Two of these levers, 6,000 a year, close a small air gripper on its workpiece. Taking the lever's pivot as datum, it swings on a fixed 4 mm pin in a slot 12 mm wide with its floor 7 mm below, from 6° inward to 15° outward, driven by a 4 mm cross pin that moves straight up and down 15 mm to one side with up to 110 N while both levers share the load; that pin reaches 4 mm either side of the slot's middle, with 0.3 mm chamfers, and sits in a tongue 3 mm thick and 8 mm wide, which stands on a 10 mm round rod, coned to 9 mm at its top, that ends 6.2 mm below the pin's middle. An identical lever, pivoted 30 mm away and turned half round, must share the same cross pin, and the customer's jaw is held by two M4 screws 18.5 and 28.5 mm above the pivot; it runs greased, in dry indoor cells, at up to 180 cycles a minute.

Both levers need the full 15 mm to the shared pin, so their arms have to pass each other. The finger is an L, 11.92 mm wide, whose arm thins to 4.35 mm along one flank. That leaves 0.11 mm to the tongue. The arm is 18 mm long, which takes its open fork past the cross pin, and its underside clears the slot floor by 0.7 mm when closed and the round rod by 0.3 mm when fully open.

The pin bears on only 2.1 mm of the fork. With 110 / cos 15° = 114 N that makes √(114 x 115,400 / (π x 2.1 x 2)) = about 1,000 MPa. That calls for a hardened face, so the piece is milled from 16MnCr5 bar, carburised round eye and fork, and ground there to 4.04 mm. A 4.2 mm hole at the fork's root lets the wheel run out, and a flared mouth finds the pin on assembly. The full-width shoulder stops 9.5 mm from the pivot, clear of the tongue at both ends of the swing. The upright is 7 mm thick, with both M4 threads right through.

CAD program (FreeCAD, mm):

```python
"""Finger."""

import FreeCAD as App
import Part
from FreeCAD import Vector

SINK = 0.2  # countersink beyond a thread's major diameter
LEAD_IN = 0.3  # chamfer of bores, pilots and spigots
SLOT_W = 12
PIVOT_D = 4
FINGER_W, FINGER_L = 7, 32.5
FINGER_T = SLOT_W - 0.08  # ground, runs between the hard-anodised cheeks
TIP_R, CROOK_R, FLANK_CHAMFER = 0.4, 3, 0.15
ARM_OVER, ARM_L, SHOULDER_L = 5, 18, 9.5
ARM_UNDER, ARM_T, ARM_ROOT_R = 4.5, 4.35, 0.5
HEEL_R = 3
EYE_D = PIVOT_D + 0.04  # ground, runs on the pivot pin
DRIVE_PIN_D = 4
FORK_W, FORK_LEAD = DRIVE_PIN_D + 0.04, 0.5
FORK_ROOT_X, FORK_ROOT_D = 13.8, 4.2  # drilled run-out for the wheel that grinds the fork
JAW, JAW_END, JAW_PITCH = 4, 4, 10  # two M4 holes for the user's jaw
JAW_HOLES = [FINGER_L - JAW_END, FINGER_L - JAW_END - JAW_PITCH]  # along the finger


def turned(*outline):
    """A solid of revolution about Z from its half section (radius, z)."""
    points = [Vector(r, 0, z) for r, z in outline]
    section = Part.Face(Part.makePolygon(points + points[:1]))
    return section.revolve(Vector(0, 0, 0), Vector(0, 0, 1), 360)


def through_hole(d, length, sink):
    """A hole along Z, centred on the origin and chamfered at both mouths."""
    r, end = d / 2, length / 2
    return turned((0, -end), (r + sink, -end), (r, sink - end), (r, end - sink), (r + sink, end), (0, end))


def prism(outline, y, length):
    """A prism from its outline (x, z) at y, extruded towards -Y."""
    points = [Vector(px, y, pz) for px, pz in outline]
    return Part.Face(Part.makePolygon(points + points[:1])).extrude(Vector(0, -length, 0))


def edges_at(shape, *centres):
    """The edges of a shape that have their middle at one of the points."""
    return [e for e in shape.Edges if any(e.CenterOfMass.distanceToPoint(Vector(*c)) < 0.001 for c in centres)]


def finger_blank():
    """The lever with its pivot along Y: the finger along +Z, its arm along +X."""
    side = FINGER_W / 2
    outline = [(-side, -ARM_UNDER), (ARM_L, -ARM_UNDER), (ARM_L, ARM_OVER), (side, ARM_OVER), (side, FINGER_L), (-side, FINGER_L)]
    blank = prism(outline, FINGER_T / 2, FINGER_T)
    blank = blank.makeFillet(HEEL_R, edges_at(blank, (-side, 0, -ARM_UNDER)))
    blank = blank.makeFillet(CROOK_R, edges_at(blank, (side, 0, ARM_OVER)))
    tips = [(side, 0, FINGER_L), (-side, 0, FINGER_L), (ARM_L, 0, -ARM_UNDER), (ARM_L, 0, ARM_OVER)]
    return blank.makeFillet(TIP_R, edges_at(blank, *tips))


finger = finger_blank()
flank_edges = [e for e in finger.Edges if abs(e.CenterOfMass.y) > FINGER_T / 2 - 0.001]
finger = finger.makeChamfer(FLANK_CHAMFER, flank_edges)

# beyond the shoulder only the thin arm is left
arm_y = ARM_T - FINGER_T / 2
relief = Part.makeBox(ARM_L, FINGER_T, 2 * FINGER_L, Vector(SHOULDER_L, arm_y, -FINGER_L))
relief = relief.makeFillet(ARM_ROOT_R, edges_at(relief, (SHOULDER_L, arm_y, 0)))
finger = finger.cut(relief)

# open fork for the drive pin, with its drilled root and flared mouth
root = Part.makeCylinder(FORK_ROOT_D / 2, FINGER_T, Vector(FORK_ROOT_X, -FINGER_T, 0), Vector(0, 1, 0))
slot = Part.makeBox(ARM_L, FINGER_T, FORK_W, Vector(FORK_ROOT_X, -FINGER_T, -FORK_W / 2))
flare = FORK_W / 2 + FORK_LEAD
mouth = prism([(ARM_L + flare, 0), (ARM_L, flare), (ARM_L - flare, 0), (ARM_L, -flare)], 0, FINGER_T)
finger = finger.cut(root).cut(slot).cut(mouth)

# pivot eye and jaw threads
eye = through_hole(EYE_D, FINGER_T, LEAD_IN)
finger = finger.cut(eye.rotated(Vector(0, 0, 0), Vector(1, 0, 0), 90))
jaw_hole = through_hole(JAW, FINGER_W, SINK).rotated(Vector(0, 0, 0), Vector(0, 1, 0), 90)
for z in JAW_HOLES:
    finger = finger.cut(jaw_hole.translated(Vector(0, 0, z)))

result = finger.removeSplitter()
Part.show(result)
```
